We need the lid of a rescue craft's battery bay, tight at 1 m depth, out in sun and salt water, and carrying the panel fittings. Datum is the centre of the bay's flange face: the flange is 320 mm across, has twelve M5 screws at 144 mm radius, each drawn to 750 N over a 10 mm washer, and a groove 5 mm wide and deep at 125 mm radius with a 4 mm O-ring; the recess around it is 326 mm across, and equipment below reaches to 27 mm under the face. It takes a 21 mm charging socket whose cap stands 19 mm high, a 19 mm stop button 6 mm high, two M16 lamps 12 mm high that must be seen all round, an M12 vent, and on top a camera mount of 64 × 42 mm with four M3 screws at 44 × 20 mm. Volume is 1,000 a year.

Sun and salt point to ASA, and this many wells and bosses to injection moulding. The lid is a shallow dome of 322 mm with a 3.2 mm wall, 36 mm high in the middle, with four ribs beneath.

A tongue enters the flange's groove by 2 mm and leaves 3 mm for the 4 mm cord: 25% squeeze. The screws sit in deep wells with floors 3.5 mm thick, so they clamp directly on the flange. Under the washer 750 N gives about 14 MPa, which ASA bears.

The fittings' heights set their wells. Socket and button floors lie at 8 and 16 mm, so cap and button stay below the dome and a knock won't press stop. The lamps' floors lie at 24 mm, so the lamps stand about 6 mm proud. The vent shares the socket's well.

The camera mount gets a raised flat with four holes for M3 inserts, and covers the moulding's sprue scar. The shallow pattern on the dome is styling.

CAD program (CadQuery, mm):

```python
"""Hatch."""

import math
import cadquery as cq

HATCH_R, HATCH_TOP, HATCH_BALL, HATCH_WALL = 161, 36, 580, 3.2
HATCH_SCREWS, HATCH_SCREW_R, SCREW_WELL_D, SCREW_WELL_FLOOR = 12, 144, 19, 3.5
SOCKET_WELL = (-76, 0, 70, 8)               # x, y, diameter, height of the floor
BUTTON_WELL = (97, 0, 32, 16)
LIGHT_WELLS = [(-22, 78, 38, 24), (-22, -78, 38, 24)]
SOCKET_D, BUTTON_D, LIGHT_D, VENT_D = 21, 19, 16, 12   # panel threads: SP21 socket, 19 mm button, M16 lamps, M12 vent
VENT_AT = (SOCKET_WELL[0] + 25 * math.cos(math.radians(-50)), 25 * math.sin(math.radians(-50)))
WING = [(-3, 28, 2), (-42, 28, 6), (-72, 70, 6), (-96, 72, 9), (-94, 94, 9), (-66, 94, 6), (-46, 66, 6), (-3, 66, 2)]
SCOOP = [(-106, 22, 2), (-78, 52, 1), (-74, 22, 2)]
SHIELD_X, SHIELD_R, CRESCENT_R, PATTERN_DEEP = 10, 76, 56, 1
CLIP_L = 64
CLIP_W = 42
CLIP_R = 14
CLIP_SCREWS = (44, 20)
SEAL_R = 125
TONGUE_W = 2.6
TONGUE_H = 2


def sin(degrees):
    return math.sin(math.radians(degrees))


def cos(degrees):
    return math.cos(math.radians(degrees))


def tan(degrees):
    return math.tan(math.radians(degrees))


def polar(radius, degrees):
    return radius * cos(degrees), radius * sin(degrees)


def ring_of(radius, count, start=0):
    return [polar(radius, start + 360 * k / count) for k in range(count)]


def corners(length, width):
    return [(a * length / 2, b * width / 2) for a, b in ((1, 1), (-1, 1), (-1, -1), (1, -1))]


def rounded_prism(points):
    """An upright prism through corners (x, y, radius)."""
    prism = cq.Workplane(origin=(0, 0, 10)).polyline([p[:2] for p in points]).close().extrude(HATCH_TOP)
    for x, y, radius in points:
        prism = prism.edges(cq.selectors.NearestToPointSelector((x, y, 10 + HATCH_TOP / 2))).fillet(radius)
    return prism


def drafted(x, y, z, diameter, height, draft=1):
    """A round boss or hole that narrows downward from its foot at z."""
    return cq.Solid.makeCone(diameter / 2, diameter / 2 - height * tan(draft), height,
                             cq.Vector(x, y, z), cq.Vector(0, 0, -1))


HATCH_HOLES = ring_of(HATCH_SCREW_R, HATCH_SCREWS)
WELLS = [SOCKET_WELL, BUTTON_WELL, *LIGHT_WELLS]
PANEL_HOLES = [(*w[:2], d, w[3]) for w, d in zip(WELLS, (SOCKET_D, BUTTON_D, LIGHT_D, LIGHT_D))] + [(*VENT_AT, VENT_D, SOCKET_WELL[3])]
CLIP_Z = HATCH_TOP + 0.5


def hatch_dome(down, radius, foot=0):
    """The room under the hatch's dome, so far below its face, out to a drafted rim."""
    ball, rim = HATCH_BALL - down, radius - 0.5
    edge, middle = [(r, HATCH_TOP - HATCH_BALL + math.sqrt(ball ** 2 - r ** 2)) for r in (rim, rim / 2)]
    return (
        cq.Workplane("XZ")
        .moveTo(0, HATCH_TOP - down)
        .lineTo(0, foot)
        .lineTo(radius, foot)
        .lineTo(*edge)
        .threePointArc(middle, (0, HATCH_TOP - down))
        .close()
        .revolve(360, (0, 0), (0, 1))
        .edges(cq.selectors.RadiusNthSelector(0))
        .fillet(2.5 if down == 0 else 0.8)
    )


def hatch_room():
    """The hatch's hollow underside, round its wells, bosses and ribs."""
    room = hatch_dome(HATCH_WALL, HATCH_R - 3, -TONGUE_H - 1)
    for x, y, diameter, floor in WELLS:
        room = room.cut(drafted(x, y, HATCH_TOP, diameter + 2 * HATCH_WALL, HATCH_TOP - floor + HATCH_WALL))
    for x, y in HATCH_HOLES:
        room = room.cut(drafted(x, y, HATCH_TOP, SCREW_WELL_D + 6, HATCH_TOP + 5))
    for x, y in corners(*CLIP_SCREWS):
        room = room.cut(drafted(x, y, HATCH_TOP, 8, 9))
    narrowing = 2 * 25 * tan(0.6)
    rib = (
        cq.Workplane(origin=(80, 0, HATCH_TOP))
        .rect(90, 2.2)
        .workplane(offset=-25)
        .rect(90 - narrowing, 2.2 - narrowing)
        .loft()
    )
    for angle in (40, 140, 220, 320):
        room = room.cut(rib.rotate((0, 0, 0), (0, 0, 1), angle))
    return room


def hatch_pattern(deep, prism):
    """The shallow recesses in the dome."""
    return prism.cut(hatch_dome(deep, HATCH_R - 5))


wings = rounded_prism(WING).union(rounded_prism(SCOOP)).mirror("XZ", union=True)
shield_y = math.sqrt(SHIELD_R ** 2 - SHIELD_X ** 2)
shield = (
    cq.Workplane(origin=(0, 0, 10))
    .moveTo(SHIELD_X, -shield_y)
    .threePointArc((SHIELD_R, 0), (SHIELD_X, shield_y))
    .close()
    .extrude(HATCH_TOP)
    .edges("|Z")
    .fillet(6)
)
band = shield.cut(cq.Workplane(origin=(0, 0, 10)).circle(CRESCENT_R).extrude(HATCH_TOP))
recesses = [hatch_pattern(PATTERN_DEEP, wings), hatch_pattern(PATTERN_DEEP / 2, shield), hatch_pattern(1.2 * PATTERN_DEEP, band)]

hatch = hatch_dome(0, HATCH_R)
for recess in recesses:
    hatch = hatch.cut(recess)
clip_seat = cq.Workplane(origin=(0, 0, CLIP_Z)).rect(CLIP_L, CLIP_W).extrude(-3).edges("|Z").fillet(CLIP_R)
hatch = hatch.union(clip_seat).cut(hatch_room())

root = HATCH_TOP - SEAL_R ** 2 / (2 * HATCH_BALL) - HATCH_WALL / 2
tongue = (
    cq.Workplane("XZ")
    .polyline([(SEAL_R - TONGUE_W / 2, -TONGUE_H), (SEAL_R + TONGUE_W / 2, -TONGUE_H),
               (SEAL_R + TONGUE_W / 2 + 0.25, root), (SEAL_R - TONGUE_W / 2 - 0.25, root)])
    .close()
    .revolve(360, (0, 0), (0, 1))
)
hatch = hatch.union(tongue)

for x, y, diameter, floor in WELLS + [(x, y, SCREW_WELL_D, SCREW_WELL_FLOOR) for x, y in HATCH_HOLES]:
    hatch = hatch.cut(drafted(x, y, HATCH_TOP + 1, diameter + 0.4, HATCH_TOP + 1 - floor))
for x, y, diameter, floor in PANEL_HOLES + [(x, y, 5.4, SCREW_WELL_FLOOR) for x, y in HATCH_HOLES]:
    hatch = hatch.cut(drafted(x, y, floor, diameter + 0.4, SCREW_WELL_FLOOR))
hatch = hatch.cut(cq.Workplane(origin=(0, 0, CLIP_Z)).pushPoints(corners(*CLIP_SCREWS)).circle(2).extrude(-6.5))

result = hatch
```
